- Drives two toothed belts, one in each beam of a robot's arm, so that both sides of a slide move together.
- Datum: the arm's middle, along the shaft.
- Pulleys: bore 25 with keyways for 8 × 7 keys, from ±136 to ±188; belts centred at ±155. Their teeth must stay in phase. Both hubs face outward, and a tooth gap is centred on each keyway.
- Ball bearings 25 × 52 × 15, from ±188 to ±203.
- Gearbox at the negative end only: hollow shaft, 22 bore, keyway for a 6 × 6 key, from −207 to −299.
- Torque: 65 N m at peak, half to each pulley. Speed: 250 rpm.
- Belt pull: 0.85 kN at each pulley.
- The shaft is threaded endways through the arm.
- 150 are needed a year.

The weakest place is the gearbox stub. Counting only the 18.5 mm left under its keyseat, 65 N m gives 52 MPa in shear, which C45 takes easily. Its 63 mm key is pressed at about 40 MPa.

The shaft is turned on 32 mm bright bar, 499 long. The middle stays 32 between ±136, and its ends are the shoulders that the pulleys seat against. It also keeps the two sides together: half the torque over 310 mm twists it by only 0.06 mm at the belts.

From there out, one 25 mm diameter serves pulley and bearing on each side. It is ground to 25.012, so the bearing's inner ring is a light press. The stub steps down to 22 and ends at −295. All three keyseats are milled on the same side. As one pulley is turned round to face the other, this puts equal pulleys' teeth in phase without any setting only if both keyways are centred on a tooth gap, or both on a tooth. The pulleys must be ordered with a gap there: keyways a quarter of a pitch off would set the two belts 4 mm apart.

CAD program (build123d, mm):

```python
"""Cross shaft."""

from collections import namedtuple
from build123d import *

X = (1, 0, 0)
Z = (0, 0, 1)
KEY = {14: (5, 5, 3), 16: (5, 5, 3), 19: (6, 6, 3.5), 22: (6, 6, 3.5), 25: (8, 7, 4), 40: (12, 8, 5), 55: (16, 10, 6)}  # DIN 6885: width, height, depth in the shaft
BALL = {"6204": (20, 47, 14), "6205": (25, 52, 15), "6209": (45, 85, 19)}  # ISO 15: bore, outside, width
LEAD = 0.5  # lead-in chamfer
SLIP = 0.04
TIGHT = 0.012
Belt = namedtuple("Belt", "pitch teeth span width back land depth root tip ease face flange rim")
ARM_BELT = Belt(8, 30, 217, 30, 1.5, 0.7, 3.4, 5.2, 3, 0.7, 34, 83, 2)  # ISO 13050 H8M
Housing = namedtuple("Housing", "d thick spigot inset sunk bearing bore screw pcd sink")
ARM_HOUSING = Housing(180, 20, 90, 4, 2, "6205", 44, 5, 120, 9)
ARM_HALF = 190
ARM_BELT_Y = 155
CROSS_D = 32
CROSS_STUB = 22
CROSS_END = 295
CROSS_KEYS = ((25, -160, 36), (25, 160, 36), (22, -260, 63))


def steps(*rows):
    """A turned outline (radius, z) from rows (diameter, from, to), with a lead-in on every outer corner."""
    points = []
    for k, (d, z0, z1) in enumerate(rows):
        low, high = k == 0 or rows[k - 1][0] < d, k == len(rows) - 1 or rows[k + 1][0] < d
        points += [(d / 2 - LEAD, z0), (d / 2, z0 + LEAD)] if low else [(d / 2, z0)]
        points += [(d / 2, z1 - LEAD), (d / 2 - LEAD, z1)] if high else [(d / 2, z1)]
    return points


def half_section(outside, inside=None):
    with BuildSketch(Plane.XZ) as section:
        with BuildLine():
            Polyline(*outside, *(inside or [(0, outside[0][1]), (0, outside[-1][1])])[::-1], close=True)
        make_face()
    return section.sketch


def key_outline(d, z, length):
    """A DIN 6885 A key on the floor of its seat, toward +x of a shaft along z."""
    with BuildSketch(Plane((d / 2 - KEY[d][2], 0, z), Z, X)) as outline:
        SlotOverall(length, KEY[d][0])
    return outline.sketch


CROSS_SHOULDER = ARM_BELT_Y - ARM_BELT.face / 2 - ARM_BELT.rim
ARM_BEARING_Y = ARM_HALF - ARM_HOUSING.inset + ARM_HOUSING.sunk
CROSS_JOURNAL = ARM_BEARING_Y + BALL["6205"][2] + 1
CROSS_SHAFT = steps((CROSS_STUB - SLIP / 2, -CROSS_END, -CROSS_JOURNAL), (BALL["6205"][0] + TIGHT, -CROSS_JOURNAL, -CROSS_SHOULDER),
                    (CROSS_D, -CROSS_SHOULDER, CROSS_SHOULDER), (BALL["6205"][0] + TIGHT, CROSS_SHOULDER, CROSS_JOURNAL))

with BuildPart() as shaft:
    revolve(half_section(CROSS_SHAFT), Axis.Z)
    for d, z, length in CROSS_KEYS:
        extrude(key_outline(d, z, length), d, mode=Mode.SUBTRACT)

result = shaft.part
```
